The weighing cell of a balance has a column and a magnet pot that must keep their places to each other. This piece joins them from below and stands on the case. Datum: the pot's axis, y toward the pan, sizes in mm.

- Column: aluminium, 62 wide, y 24 to 36, flat underside, M4 threads at x ±14, y 30. An M4 stop screw comes down at x 0, y 30 and is set from below.
- Pot: flat underside, 42 across, M3 threads at x ±15, y 0. Sensor leads leave on its axis and must come up again at x -20, y -17.
- Case: four bosses with M4 threads at x ±36, y 14 and -15.
- Two posts, 4.2 across, for a circuit board at x ±36, y -30.
- Moving strips lie under the column beyond x ±22.5, from y 28 on. A moving plate starts at y 41.
- Load: 1.2 N at y 90. Tilt under load must be small and repeatable.
- It must not draw flux from the magnet.
- Yearly quantity: 8,000.

Flux rules out magnetic steel, so this is a flat plate of 5052 aluminium, stamped to outline. It also expands like an aluminium column.

Stiffness sets the thickness. The column stands 16 mm ahead of the front case screws, and the load bends the plate there with 1.2 x 76 = 91 N mm. The tongue under the column is 43 mm wide. At 4 mm thick it tilts about 91 x 16 / (70,000 x 229) = 0.09 mrad, and at 3 mm it would tilt more than twice as much. The tilt is elastic, so it repeats.

The body is 88 mm wide to take case screws and board posts. It steps in to the tongue at y 23, 5 mm before the moving strips, and the tongue passes between them with 1 mm a side. It ends at y 38, clear of the moving plate. Screw holes have clearance, so the pot can be centred before tightening. A 6 mm hole on the axis and a 5 mm hole lead the sensor wires down and up again.

CAD program (OpenSCAD, mm):

```openscad
// Carrier. Here y = 0 is the pan's axis, where the load acts; the pot's axis, the brief's datum, is at y = -90.

$fn = 96;
eps = 0.01;

carrier_t = 4;
column_y = [-66, -54];
stop_y = (column_y[0] + column_y[1]) / 2;
column_screw_x = 14;
coil_y = -90;
pot_screw_x = 15;
probe_way = [-20, -107];
carrier_screws = [for (y = [-76, -105], s = [-1, 1]) [s * 36, y]];
sensor_y = -120;
sensor_screw_x = 36;

plate_x = 44;
plate_y = [sensor_y - 8, column_y[0] - 1];
plate_r = 5;
tab_x = 21.5;
tab_end = column_y[1] + 2;
tab_r = 3;
inner_r = 2;

standoffs = [for (s = [-1, 1]) [s * sensor_screw_x, sensor_y]];

module plate() {
    hull()
        for (x = [-1, 1] * (plate_x - plate_r), y = [plate_y[0] + plate_r, plate_y[1] - plate_r])
            translate([x, y]) circle(plate_r);
}

module tab() {
    hull() {
        for (s = [-1, 1])
            translate([s * (tab_x - tab_r), tab_end - tab_r]) circle(tab_r);
        translate([-tab_x, plate_y[1] - 1]) square([2 * tab_x, 1]);
    }
}

module inner_fillet() {
    difference() {
        translate([tab_x - eps, plate_y[1] - eps]) square(inner_r + eps);
        translate([tab_x + inner_r, plate_y[1] + inner_r]) circle(inner_r);
    }
}

module carrier_edge() {
    plate();
    tab();
    for (m = [0, 1])
        mirror([m, 0]) inner_fillet();
}

module holes(places, d) {
    for (at = places)
        translate(at) circle(d = d);
}

module carrier() {
    linear_extrude(carrier_t)
        difference() {
            carrier_edge();
            holes(carrier_screws, 4.5);
            holes([for (s = [-1, 0, 1]) [s * column_screw_x, stop_y]], 4.5);
            holes([for (s = [-1, 1]) [s * pot_screw_x, coil_y]], 3.4);
            holes(standoffs, 4.2);
            holes([[0, coil_y]], 6);
            holes([probe_way], 5);
        }
}

carrier();
```
